A control pendant stands on a post above a thin sheet-metal deck. Please design the piece under the deck that takes the post's screws.

Take the post's axis as datum, x to the right and y to the rear. Four M6 screws come down on a 72 mm circle, the first at 20 degrees from x toward y; 10 mm of each reaches below the deck. Cables pass down the axis through a 22 mm hole. A frame tube runs front to rear with its near face at x = 39, and it can share the load. A trough begins at x = -63, and another tube ends at y = -70.

Assume that someone pushes the pendant with 150 N, 530 mm above the deck. The post's collar tips on its edge, 44 mm from the axis. The cabinet is coated after welding. We build 120 a year.

The push makes 150 x 0.53 = 80 N m. The farthest screw stands about 78 mm from the tipping edge, so even alone it would carry only 1.0 kN. Thin sheet cannot hold such a thread, but 10 mm of steel can, and it uses all of the screw's length.

I take a plate of S235, 85 x 92 x 10 mm. It is laser-cut, then drilled and tapped M6 in four places. S235 welds to deck and tube without preparation. The plate reaches exactly 39 mm to the right, so its edge meets the frame tube and can be welded to it; the moment then goes into the frame and does not buckle the deck. One thread stands only 2 mm from that edge, where the tube backs it. The weld runs along the plate's underside and must stop 10 mm short of that thread's centre on either side, or the bead flows into its mouth. On the other three sides it extends 46 mm, which leaves 10 mm between screw circle and edge and stays clear of trough and front tube. The 22 mm hole in the middle continues the cable's way. The four threads are plugged before the cabinet is coated, or the coating jams the screws.

The model, in CadQuery:

```python
"""Post backing, drawn from the cabinet's front right corner on the floor; the post's axis is at POST_AT, and the deck's top at DECK_Z."""

import cadquery as cq

SKIN = 2
DECK_Z = 605
UNDER_DECK = DECK_Z - SKIN
POST_AT = (-81, 112)

result = (
    cq.Workplane("XY", origin=(POST_AT[0], POST_AT[1], UNDER_DECK - 10))
    .center(-3.5, 0)
    .rect(46 + 39, 46 + 46)
    .extrude(10)
    .edges("|Z")
    .fillet(3)
)

holes = (
    cq.Workplane("XY", origin=(POST_AT[0], POST_AT[1], UNDER_DECK - 10))
    .circle(22 / 2)
    .extrude(10)
    .polarArray(72 / 2, 20, 360, 4)
    .circle(6 / 2)
    .extrude(10)
)

result = result.cut(holes)
```
